We need the top of a vending machine's plinth, 120 a year. It closes a sheet-steel box measuring 797 × 497 inside and carries a cabinet that weighs about 2 kN when stocked. A loaded door swung open, with somebody leaning on it, adds up to 480 N m of tipping.

Measured from the box's outer front left corner (walls 1.5 thick), the cabinet's M6 screws come down at x = 60, 420 and 740, y = 45 and 455. M5 screws come down at x = 102 and 290, y = 66 and 434, and at x = 550 and 750, y = 102 and 398. None can be held from below. Goods fall through an opening 224 × 325 centred at (200, 250). Cable grommets 23 across hang through at (700, 135) and (440, 120). A conveyor passes through the front wall, so nothing may reach more than 28 below the top face. Indoor use.

The deck has to close the box, spread the cabinet's weight into thin walls and hold fourteen screws that nobody can reach from below. I make it a shallow tray from 2.5 mm steel, laser-cut and bent, with its lips down. The lips lie flat against the walls for spot welding. At 25 deep they end 3 above the conveyor's limit. They stop short of the corners, so the four bends don't meet.

Clinch nuts pressed in from below give the threads: 8.7 holes for six M6 and 6.4 holes for eight M5. If an open door's 480 N m came wholly on the three far M6 screws, 455 from the box's near edge, each would see about 350 N, and the pull seats the nut harder. The goods opening is 224 × 325 with 2 mm corners. The cable holes are 32, which leaves 4.5 round each grommet. Powder coat follows welding, with the threads masked.

The part in FreeCAD (millimetres):

```python
"""Plinth deck."""

import math

import FreeCAD as App
import Part
from FreeCAD import Vector

SHEET = 1.5
THICK = 2.5
GROMMET_HOLE = 20
CLINCH_HOLE = {5: 6.4, 6: 8.7}  # holes of self-clinching nuts
WIDTH = 800
DEPTH = 500
DECK_LIP = 25
CABINET_BOLTS = [(x, y) for x in (60, 420, 740) for y in (45, DEPTH - 45)]
OUTLET_X, OUTLET_W, OUTLET_L = 200, 224, 325  # the hopper's opening in floor and deck
MAINS_HOLE, LINK_HOLE = (700, 135), (440, 120)  # cable holes through floor and deck
HOPPER_SCREWS, HOPPER_SCREW_Y = (102, 290), 66
BAY_X = 650
BAY_SCREWS = [(x, y) for x in (-100, 100) for y in (-148, 148)]


def folded(at, a, b, lip, t):
    """Section of a sheet bent up at a and b; at(u, z) gives its points in space."""
    bend = 2 * t
    mid = math.sqrt(0.5)

    def line(p, q):
        return Part.LineSegment(at(*p), at(*q)).toShape()

    def arc(p, m, q):
        return Part.Arc(at(*p), at(*m), at(*q)).toShape()

    low, high = a + bend, b - bend  # centres of the bends
    edges = [
        line((a, lip), (a, bend)),
        arc((a, bend), (low - bend * mid, bend - bend * mid), (low, 0)),
        line((low, 0), (high, 0)),
        arc((high, 0), (high + bend * mid, bend - bend * mid), (b, bend)),
        line((b, bend), (b, lip)),
        line((b, lip), (b - t, lip)),
        line((b - t, lip), (b - t, bend)),
        arc((b - t, bend), (high + t * mid, bend - t * mid), (high, t)),
        line((high, t), (low, t)),
        arc((low, t), (low - t * mid, bend - t * mid), (a + t, bend)),
        line((a + t, bend), (a + t, lip)),
        line((a + t, lip), (a, lip)),
    ]
    return Part.Face(Part.Wire(edges))


def rounds(spots, d, reach=6):
    """Cutters for round holes through the sheet on z = 0."""
    return [Part.makeCylinder(d / 2, 2 * reach, Vector(x, y, -reach)) for x, y in spots]


def pane(x, y, w, h, r, reach=6):
    """Cutter for a rectangular opening with rounded corners, centred on x, y."""
    box = Part.makeBox(w, h, 2 * reach, Vector(x - w / 2, y - h / 2, -reach))
    upright = [e for e in box.Edges if e.BoundBox.ZLength > reach]
    return box.makeFillet(r, upright)


def shifted(spots, by):
    return [(x + by[0], y + by[1]) for x, y in spots]


def plinth_tray(t, lip):
    """A tray that fits inside the plinth's walls, its face on z = 0 and its lips upward."""
    x0, x1, y0, y1, bend = SHEET, WIDTH - SHEET, SHEET, DEPTH - SHEET, 2 * t
    along_x = folded(lambda y, z: Vector(x0 + bend, y, z), y0, y1, lip, t)
    along_y = folded(lambda x, z: Vector(x, y0 + bend + 2, z), x0, x1, lip, t)
    tray = along_x.extrude(Vector(x1 - x0 - 2 * bend, 0, 0))
    tray = tray.fuse(along_y.extrude(Vector(0, y1 - y0 - 2 * bend - 4, 0)))
    return tray.removeSplitter()


DECK_NUTS = {
    6: CABINET_BOLTS,
    5: [(x, y) for x in HOPPER_SCREWS for y in (HOPPER_SCREW_Y, DEPTH - HOPPER_SCREW_Y)]
    + shifted(BAY_SCREWS, (BAY_X, DEPTH / 2)),
}

deck = plinth_tray(THICK, DECK_LIP).mirror(Vector(0, 0, 0), Vector(0, 0, 1))
cutters = [pane(OUTLET_X, DEPTH / 2, OUTLET_W, OUTLET_L, 2)]
cutters += rounds([MAINS_HOLE, LINK_HOLE], GROMMET_HOLE + 12)
for size, spots in DECK_NUTS.items():
    cutters += rounds(spots, CLINCH_HOLE[size])

result = deck.cut(cutters)
Part.show(result)
```
